- Closes the open end of a shoulder barrel on a painting robot. Cables pass inside, and the cap is removed to reach them.
- Datum: the barrel's end face and axis; depths count inward.
- Barrel: outside Ø160. Bore Ø138.2 for the first 9 mm, Ø136 below that. Its wall may be drilled within those 9 mm.
- A cable duct opens into the bore from 18 mm deep.
- Cables and their clip need Ø110 free from 10 mm deep.
- Two notches in the end face let a lever in under the cap.
- 5 mbar inside; solvent and paint mist outside, no silicone.
- 400 a year.

A round, sealed plug that is pulled out for service points to a turned part with an O-ring. It is turned from a 6061-T6 slug and painted outside. The spigot and its groove are masked, as 0.04 mm a side leaves no room for paint.

The spigot is 16 mm long, so it ends 2 mm short of the duct. It is Ø138 in the mouth and Ø135.92, an easy push, below. It is hollowed to Ø114 for the cables. A 2 mm O-ring lies 12.5 mm deep in a groove with a Ø133 floor. Unsqueezed it measures about Ø137, so it passes the Ø138.2 mouth without touching the edges of the screw holes there.

Three M4 screws go in radially through the barrel, 6 mm deep, outside the seal. Their threads in the cap are blind.

The rim covers the barrel to Ø160 and gives the lever its hold. The end wall is 5 mm thick and stands out 11 mm, with a broad chamfer.

The part in FreeCAD (millimetres):

```python
"""Shoulder cap. The origin is on the barrel's axis, in its end face; z points outward, so depths in the barrel are negative."""

import math
import FreeCAD as App
import Part
from FreeCAD import Vector

Z = Vector(0, 0, 1)
LEAD_IN = 0.5
SLIP = 0.04  # off a spigot that is pushed in by hand
O_RING_GROOVE = 2.65
O_RING_DEPTH = 1.5
EASE = 0.1  # a side, between the cap's step and the barrel's mouth
SCREW_RELIEF = (138.2, 9)  # of the right barrel's mouth, so that the cap's O-ring passes the screw holes untouched
RIGHT_BARREL_R = 80
RIGHT_END = 62
BARREL_BORE = 136
CAP_END = 73
PITCH = {3: 0.5, 4: 0.7, 5: 0.8, 6: 1, 8: 1.25, 10: 1, 12: 1.75}


def evenly(count, start=0):
    return tuple(start + 360 * k / count for k in range(count))


def polar(r, degrees):
    return r * math.cos(math.radians(degrees)), r * math.sin(math.radians(degrees))


def corner_points(corners):
    """For each corner (u, v, size): where the outline leaves the straight, the middle of its arc, and where it joins the next. A negative size is a chamfer."""
    points, out = [Vector(c[0], 0, c[1]) for c in corners], []
    for k, (corner, p) in enumerate(zip(corners, points)):
        size = corner[2] if len(corner) > 2 else 0
        back, on = points[k - 1] - p, points[(k + 1) % len(points)] - p
        back.normalize()
        on.normalize()
        half = back.getAngle(on) / 2
        reach = size / math.tan(half) if size > 0 else -size
        middle = None
        if size > 0:
            inward = back + on
            inward.normalize()
            middle = p + inward * (size / math.sin(half) - size)
        out.append((p + back * reach, middle, p + on * reach))
    return out


def outline(corners):
    """A face in the XZ plane through corners (u, v), (u, v, radius) or (u, v, -chamfer)."""
    points, edges = corner_points(corners), []
    for (start, middle, end), following in zip(points, points[1:] + points[:1]):
        if (end - start).Length > 1e-6:
            edge = Part.LineSegment(start, end) if middle is None else Part.Arc(start, middle, end)
            edges.append(edge.toShape())
        if (following[0] - end).Length > 1e-6:
            edges.append(Part.LineSegment(end, following[0]).toShape())
    return Part.Face(Part.Wire(edges))


def oblong(u0, u1, v0, v1):
    return [(u0, v0), (u1, v0), (u1, v1), (u0, v1)]


def turned(profile):
    """Revolves a profile of corners (radius, height) about the z axis."""
    return outline(profile).revolve(Vector(0, 0, 0), Z, 360)


def ring_groove(bore, middle):
    """The groove for an O-ring in a spigot that goes into that bore: from and to, in radius and in height."""
    return bore / 2 - O_RING_DEPTH, bore / 2 + 1, middle - O_RING_GROOVE / 2, middle + O_RING_GROOVE / 2


def tap(at, way, size, depth):
    """What a blind tapped hole takes away: the thread, and the core drill that goes two pitches deeper."""
    thread = Part.makeCylinder(size / 2, depth, at, way)
    core = Part.makeCylinder(size / 2 - PITCH[size] / 2, depth + 2 * PITCH[size], at, way)
    return [thread, core]


C = -LEAD_IN  # a chamfered corner of a profile
O_RING_AT = -12.5
CAP_SPIGOT_R, CAP_STEP_R, CAP_STEP = BARREL_BORE / 2 - SLIP, SCREW_RELIEF[0] / 2 - EASE, 0.1 - SCREW_RELIEF[1]
SHOULDER_CAP_PROFILE = [(0, 6), (57, 6, 3), (57, -16, -7), (CAP_SPIGOT_R, -16, -0.8), (CAP_SPIGOT_R, CAP_STEP), (CAP_STEP_R, CAP_STEP), (CAP_STEP_R, 0),
                        (RIGHT_BARREL_R, 0, C), (RIGHT_BARREL_R, 3, 3), (RIGHT_BARREL_R - 11, CAP_END - RIGHT_END, 3), (0, CAP_END - RIGHT_END)]
SHOULDER_CAP_GROOVE = ring_groove(BARREL_BORE, O_RING_AT)

# Shoulder cap screws: grip is what they clamp
SCREW_SIZE, SCREW_LENGTH = 4, 16
SCREW_GRIP = RIGHT_BARREL_R - 0.7 - SCREW_RELIEF[0] / 2
TAP_DEPTH = math.ceil(2 * (SCREW_LENGTH - SCREW_GRIP + 1.5 * PITCH[SCREW_SIZE])) / 2

piece = turned(SHOULDER_CAP_PROFILE)
piece = piece.cut(turned(oblong(*SHOULDER_CAP_GROOVE)))
for angle in evenly(3, 60):
    at = Vector(*polar(SCREW_RELIEF[0] / 2, angle), -6)
    inward = Vector(*polar(-1, angle), 0)
    for tool in tap(at, inward, SCREW_SIZE, TAP_DEPTH):
        piece = piece.cut(tool)

result = piece
Part.show(result)
```
